- Seals a motor's power connector to the housing (IP65) and holds the four leads that pass through, so that turning the connector doesn't work their soldered ends.
- It lies in a round recess in the housing, 27 mm across and 1.6 mm deep. The connector's flat base is screwed down over it.
- Housing and connector both have an 18 mm hole on the recess's centre.
- Leads: 2.2 mm across, at (−3.5, ±6) and (−6.5, ±2.2) mm from that centre.
- The installer turns the connector through up to 270°.
- The wall gets hot in service, 100 °C or so.
- 20,000 a year.

A flat gasket with four holes can do both jobs, and a steel-rule die cuts it from silicone sheet in one stroke. Silicone keeps its spring at 100 °C.

The sheet is 2 mm thick in a 1.6 mm recess, so the connector's base squeezes it by a fifth and then bottoms on metal. The displaced rubber can bulge into the 18 mm holes.

The outside is 26.5 mm, which drops into the 27 mm recess and leaves a sealing ring 4.25 mm wide round the openings.

The lead holes are 2.0 mm for 2.2 mm leads. That 0.2 mm of grip closes the gap round each lead and holds it when the connector turns. At least 2.4 mm of rubber stays between neighbouring holes, enough not to tear when the leads are pulled through.

The part in build123d (millimetres):

```python
"""Lead grommet. The connector's gasket. It also grips the four leads, so that the swivel doesn't work their solder joints."""

from build123d import *

LEAD_D, LEAD_GRIP, LEAD_WAYS = 2.2, 0.2, ((-3.5, 6), (-6.5, 2.2), (-6.5, -2.2), (-3.5, -6))
GROMMET_D = 26.5
GROMMET_T = 2
UP = (Align.CENTER, Align.CENTER, Align.MIN)

with BuildPart() as grommet:
    Cylinder(GROMMET_D / 2, GROMMET_T, align=UP)
    with Locations(*LEAD_WAYS):
        Hole((LEAD_D - LEAD_GRIP) / 2)

result = grommet.part
```
